Two of these guide the rudder stock of an unattended boat, 200 a year in all. The stock is ground stainless steel of 17 mm and swings 35° each way; the plastic block round it has a 21 mm bore, with a recess of 28 mm at the upper end. The bushes' middles are about 80 mm apart, and the lower one carries up to 520 N sideways. A 26 mm collar on the stock rests on the upper one with the rudder's weight. Sea water flows through freely, and nobody will grease anything.

Water is the only lubricant, so the bush is acetal: it runs on wet stainless steel, takes up little water and cannot corrode. At 520 N on 17 × 18 mm the pressure is 1.7 MPa, which is light.

It is turned and reamed in one chucking, so bore and outside are concentric. The outside is 21.08 mm, a 0.08 mm press in the seat. Pressing closes the bore by about as much, so it is made 17.2 mm and ends near 17.12 mm. That leaves the stock 0.12 mm of play for a film of water. A 27 × 2 mm flange sets the depth and carries the collar at the upper end. A 0.6 mm chamfer starts the bush in its seat.

The part in CadQuery (millimetres):

```python
"""Rudder bush."""

import cadquery as cq

STOCK_D = 17
BUSH = (21, 16)
BUSH_FLANGE = (27, 2)

bore, r, (flange, t) = STOCK_D / 2 + 0.1, BUSH[0] / 2 + 0.04, BUSH_FLANGE  # pressing closes the bore by what the seat is tight

# Half the section, from (r, z)
result = (
    cq.Workplane("XZ")
    .polyline([
        (bore, t),
        (flange / 2, t),
        (flange / 2, 0),
        (r, 0),
        (r, 0.6 - BUSH[1]),
        (r - 0.6, -BUSH[1]),
        (bore, -BUSH[1]),
    ])
    .close()
    .revolve(360, (0, 0, 0), (0, 1, 0))
)
```
